Please design the plate that closes the underside of a robot arm's base, so that dust and splashes stay out of the wiring room. The datum is the floor face of the base and its vertical axis. The room's opening is 172 mm across. Around it lies a recess, 6 mm deep and 190 mm across, widened by lobes of 5 mm radius round six M3 threads. These sit on a 191 mm circle, the first at 30°, then every 60°. A soft gasket fills 1 mm between the recess floor and your plate. The pan heads are 2.4 mm high and must stay clear of the pedestal. The plate carries nothing but the gasket's push. It comes off when the supply wiring is serviced. We need 600 a year.

The plate only has to stay flat against a soft gasket and keep its screws off the pedestal. Flat 5052-H32 sheet does that, resists damp without paint, and is laser cut with no tool to pay for.

Height decides the thickness. Of the 6 mm recess the gasket takes 1 and the heads 2.4. A 1.52 sheet leaves 6 − 1 − 1.52 − 2.4 = 1.1 mm between the heads and the pedestal.

The disc is Ø188, which overlaps the 172 opening by 8 mm all round and leaves 1 mm to the recess. The threads lie outside that disc, on Ø191, so each screw gets an ear of 4 mm radius with a 3.4 hole. The ears keep the screws outside the sealed ring, and they also fit the lobes with 1 mm to spare. Neighbouring screws are 95.5 mm apart, which is why the gasket has to be soft.

The model, in build123d:

```python
"""Bottom plate. z = 0 is its underside, which sits 3.48 mm above the base's floor face; +z points up at the gasket."""

import math
from collections import namedtuple
from build123d import *

class Sizes:
    """A named list of sizes."""

    def __init__(self, **sizes):
        self.__dict__.update(sizes)


SHOULDER_HEIGHT = 216
Thread = namedtuple("Thread", "pitch core clear head key bore")  # bore: the counterbore for a cap screw
METRIC = {
    2: Thread(0.4, 1.6, 2.4, 3.8, 1.5, 4.3), 2.5: Thread(0.45, 2.05, 2.9, 4.5, 2, 5), 3: Thread(0.5, 2.5, 3.4, 5.5, 2.5, 6),
    4: Thread(0.7, 3.3, 4.5, 7, 3, 8), 5: Thread(0.8, 4.2, 5.5, 8.5, 4, 9.5), 6: Thread(1, 5, 6.6, 10, 5, 11),
}
Ring = namedtuple("Ring", "count circle start d length", defaults=(0,))  # screws or pins on a circle, the first at start degrees
LARGE = Sizes(
    name="Large", r=92.5, port_r=92.5, end=116, port=129, wall=8, crotch=20, crown=78, full=1.95, equator=-4, seam=(-40, 147),
    lugs=((78, 33, 42), (28, 68, 7), (-28, 68, -6), (-68, 28, -6)), cover_wall=2.8, cover_screw=(4, 12),
    spigot=140, play=0.08, collar=145, coupling=Ring(24, 140, 3.75, 6, 20), key=7.5, ledge_bore=140, ledge=16, gap_seal=7,
    gear=40, ratio=160, gear_d=170, spline_d=135, flex_d=101.6, race_bore=108, race_split=140, hat_pilot=144, hat_spigot=148,
    spline=8, race=25, hat=55, plate=59, cup=65, seat=73, stack=(74, 98), floor=106,
    output_screws=Ring(16, 122, 0, 6, 40), output_seat=-4, mount_screws=Ring(12, 158, 15, 6, 60), unit_screws=Ring(4, 158, 0, 3, 20),
    output_pin=Ring(1, 122, 11.25, 4, 10), mount_pin=Ring(1, 158, 150, 4, 12), cam_screws=Ring(4, 41, 45, 4, 16),
    tube=(22.225, 2.1), steady=(20, 27, "61704"), shaft_bore=27, nose=32, nose_seal=42, journal=50, bearing_d=65, bearing="61810", washer=(6, 120), shaft_seal=62,
    motor_d=130, air_gap_d=81, turns=6, poles=20, cup_d=137, cup_back_d=130, cup_room=124, motor_nm=5.5, motor_amps=50, motor_lead=4, lead_x=62,
    brake_d=116, brake=17, brake_watts=14, brake_screws=Ring(3, 104, 20, 4, 35), dish=80, web=5,
    rated=586, peak=841, speed=110, core=3.3,
    grams=dict(spline=780, flex=330, cam=620, inner=1340, outer=1560, stator=1400, rotor=500, brake=780, disc=110, bearing=52, steady=6),
)
MEDIUM = Sizes(
    name="Medium", r=80, port_r=80, end=100, port=111, wall=4.5, crotch=18, crown=66, full=1.95, equator=-4, seam=(-33, 125),
    lugs=((57.5, 48.5, 22), (0, 65, -3), (-57, 33, -6)), cover_wall=2.6, cover_screw=(4, 12),
    spigot=116, play=0.08, collar=120, coupling=Ring(16, 116, 3.75, 6, 20), key=7.5, ledge_bore=122, ledge=14, gap_seal=6,
    gear=32, ratio=120, gear_d=142, spline_d=110, flex_d=81.3, race_bore=88, race_split=115, hat_pilot=118, hat_spigot=122,
    spline=7, race=21, hat=45, plate=48.5, cup=53.5, seat=60, stack=(61, 81), floor=88,
    output_screws=Ring(12, 100, 0, 5, 35), output_seat=-5, mount_screws=Ring(12, 132, 15, 5, 50), unit_screws=Ring(4, 132, 0, 3, 16),
    output_pin=Ring(1, 100, 15, 4, 8), mount_pin=Ring(1, 132, 150, 4, 12), cam_screws=Ring(4, 36, 45, 3, 12),
    tube=(22.225, 2.1), steady=(20, 27, "61704"), shaft_bore=24, nose=28, nose_seal=38, journal=45, bearing_d=58, bearing="61809", washer=(6, 170), shaft_seal=55,
    motor_d=115, air_gap_d=81, turns=5, poles=20, cup_d=120, cup_back_d=117, cup_room=111, motor_nm=3.2, motor_amps=36, motor_lead=3.3, lead_x=53.5,
    brake_d=96, brake=14, brake_watts=11, brake_screws=Ring(3, 86, 20, 3, 30), dish=72, web=5,
    rated=281, peak=459, speed=150, core=2.7,
    grams=dict(spline=430, flex=190, cam=320, inner=740, outer=900, stator=830, rotor=460, brake=410, disc=65, bearing=40, steady=6),
)
STUDS = Ring(3, 52, 60, 2.5, 6)
XT60 = Sizes(name="XT60", poles=2, pitch=7.2, width=16, thick=8.2, socket=16, nose=8, mated=30, outlet=3, pin=4.5, amps=60, grams=4)
MR60 = Sizes(name="MR60", poles=3, pitch=6.4, width=21, thick=8.2, socket=16, nose=8, mated=30, outlet=3, pin=3.6, amps=60, grams=5)
HIGH_POWER_BOARD = Sizes(name="High power board", d=102, shift=5, flat=51, centre=18, studs=STUDS._replace(count=1, start=180), bus=XT60, motor=MR60, sockets=dict(
    through=(41, 22), port=(41, -22), motor=(39, 0), loom_through=(-13, -22), loom_port=(-13, 22), brake=(-13, 36), sensor=(6, -43)))
LARGE.power_board = MEDIUM.power_board = HIGH_POWER_BOARD
BASE = Sizes(
    d=245, foot=18.5, waist=55, blend=36, height=SHOULDER_HEIGHT - LARGE.end, room=172, draft=1.5,
    bolts=Ring(4, 222, 45, 13), niche_floor=18, niche_back=95, niche_r=8, niche_mouth=45, spot=22, spot_depth=0.8,
    pin=8.02, pin_depth=12, pin_well=10, slot_extra=3,
    flat=111.5, pad_width=96, pad_top=66, socket_z=38, window=(52, 34), socket_holes=(70, 32),
    pocket_r=(99, 113), pocket_angles=((7, 27), (63, 87.5), (92.5, 117), (153, 173)), pocket_depth=38, pad_pocket_depth=15, pocket_roof=6, pocket_corner=3.5,
    recess=6, plate_d=188, plate=1.52, ear=4, plate_screws=Ring(6, 191, 30, 3, 8), gasket_bore=176, gasket=1.5, squeezed=1,
)


def polar(r, degrees, z=0):
    return r * math.cos(math.radians(degrees)), r * math.sin(math.radians(degrees)), z


def angles(ring):
    return [ring.start + 360 * k / ring.count for k in range(ring.count)]


def spots(ring, z=0, flip=False):
    """The places of a ring at height z; flipped, their z points down."""
    return [Location(polar(ring.circle / 2, a, z), (180 * flip, 0, 0)) for a in angles(ring)]


def plate_outline(play=0):
    """The bottom plate, with an ear at each screw."""
    with BuildSketch() as outline:
        Circle(BASE.plate_d / 2 + play)
        with Locations(*spots(BASE.plate_screws)):
            Circle(BASE.ear + play)
    return outline.sketch


with BuildPart() as plate:
    extrude(plate_outline(), BASE.plate)
    with Locations(*spots(BASE.plate_screws)):
        Hole(METRIC[BASE.plate_screws.d].clear / 2)

result = plate.part
```
